Background: a robot's balancing cylinder stores its oil in a gas accumulator that lies alongside it. This part joins the two and carries a pressure gauge.

Requirements, measured from the centre of the oil port on the cylinder's flat:
- The flat is 66 × 66 mm, with a 10 mm port and four M8 threads, 14 mm deep, 40 mm apart along the cylinder and 44 across. An O-ring 13 × 2.5 seals the port.
- The accumulator screws in with M22 × 1.5, 13 mm long, pointing back along the cylinder. Its axis lies 82 mm out from the flat, so that its body passes the barrel. It weighs 13 kg and hangs on this part alone.
- The gauge has an M10 × 1 stub, 8 mm long, and is read from the side.
- 225 bar in work, 350 at most.
- Quantity: 400 a year.

Straight drillings in a solid block do everything here, so I mill it from C45: 60 × 64 mm on the flat and 108 mm high.

One 10 mm way runs up the middle for 88 mm. The accumulator's port meets it at 82 mm and the gauge's port at 48 mm. No hole needs a blanking plug.

Four 9 mm holes run through the full height, so long M8 screws clamp the block and carry the accumulator. The M22 port passes between them with 22 − 4.5 − 11 = 6.5 mm of steel on each side.

A counterbore of 18 mm, 2 mm deep, squeezes the 2.5 mm O-ring by a fifth. At 350 bar the oil lifts the block with 254 mm² × 35 = 8.9 kN, or 2.2 kN on each screw.

The model, in build123d:

```python
"""Gauge block."""

from collections import namedtuple
from math import radians, sin, tan
from build123d import *

CLEARANCE = {3: 3.4, 4: 4.5, 5: 5.5, 6: 6.6, 8: 9, 10: 11, 12: 13.5, 16: 17.5, 20: 22, 24: 25}
PITCH = {3: 0.5, 4: 0.7, 5: 0.8, 6: 1, 8: 1.25, 10: 1.5, 12: 1.75, 16: 2, 20: 2.5, 24: 3}
UP = (0, 0, 1)
AHEAD = (1, 0, 0)
Bore = namedtuple("Bore", "at way d depth kind through pitch", defaults=("plain", False, None))
HEAD_FLAT = 56
PORT_D = 10
MANIFOLD = (60, 64, 108)
MANIFOLD_SCREWS = (40, 44)
VESSEL_OFFSET = 138
GAUGE_Z = 104


def rounded(points):
    """A face from corners (u, v) or (u, v, radius)."""
    edges, ends = [], []
    for before, corner, after in zip(points[-1:] + points[:-1], points, points[1:] + points[:1]):
        p = Vector(*corner[:2])
        a, b = (Vector(*before[:2]) - p).normalized(), (Vector(*after[:2]) - p).normalized()
        half, r = radians(a.get_angle(b)) / 2, corner[2] if len(corner) > 2 else 0
        ends.append((p + a * (r / tan(half)), p + b * (r / tan(half))))
        if r:
            edges.append(Edge.make_three_point_arc(ends[-1][0], p + (a + b).normalized() * (r / sin(half) - r), ends[-1][1]))
    edges += [Edge.make_line(a[1], b[0]) for a, b in zip(ends, ends[1:] + ends[:1]) if (a[1] - b[0]).length > 1e-6]
    return Face(Wire(edges))


def section(profile):
    """The sketch of a turned piece, from corners (radius, z)."""
    return Plane.XZ * rounded(profile)


def spun(profile, centre=(0, 0)):
    """A profile of (radius, z) turned about an upright axis."""
    return Pos(*centre) * Solid.revolve(section(profile), 360, Axis.Z)


def oblong(w, h, r, centre=(0, 0)):
    return [(centre[0] + i * w / 2, centre[1] + j * h / 2, r) for i, j in ((-1, -1), (1, -1), (1, 1), (-1, 1))]


def cutters(bores):
    """The room that drills, reamers and taps take; a tapped hole is drilled four pitches deeper."""
    out = []
    for b in bores:
        r, profile = b.d / 2, [(0, -0.5), (b.d / 2, -0.5), (b.d / 2, b.depth)]
        if b.kind in ("tap", "ream") and not b.through:
            r, deeper = (tap_drill(b) / 2, 4 * (b.pitch or PITCH[b.d])) if b.kind == "tap" else (r - 0.15, 0.5)
            profile += [(r, b.depth), (r, b.depth + deeper)]
        profile.append((0, profile[-1][1] + (0 if b.through or b.kind == "flat" else 0.6 * r)))
        out.append(Plane(b.at, z_dir=b.way).location * spun(profile))
    return out


def tap_drill(b):
    return round(b.d - (b.pitch or PITCH[b.d]) + 0.01, 1)


def manifold_screws(centre=(0, 0)):
    return [p[:2] for p in oblong(*MANIFOLD_SCREWS, 0, centre)]


PORT_SEAL = (13, 2.5)  # O-ring between a block and the head


def manifold_bores(ports, face):
    """Ways from the head to the accumulator and to the side ports; face is -1 or 1 along y."""
    (length, width, high), vessel = MANIFOLD, VESSEL_OFFSET - HEAD_FLAT
    return [*[Bore((*p, 0), UP, CLEARANCE[8], high, through=True) for p in manifold_screws()],
            Bore((0, 0, 0), UP, PORT_D, vessel + 6), Bore((0, 0, 0), UP, PORT_SEAL[0] + 2 * PORT_SEAL[1], 0.8 * PORT_SEAL[1], "flat"),
            Bore((-length / 2, 0, vessel), AHEAD, 22, 20, "tap", False, 1.5),
            *[Bore((0, face * width / 2, z - HEAD_FLAT), (0, -face, 0), 10, 26, "tap", False, 1) for z in ports]]


ports = [GAUGE_Z]
face = -1

with BuildPart() as block:
    Box(*MANIFOLD, align=(Align.CENTER, Align.CENTER, Align.MIN))
    add(cutters(manifold_bores(ports, face)), mode=Mode.SUBTRACT)

result = block.part
```
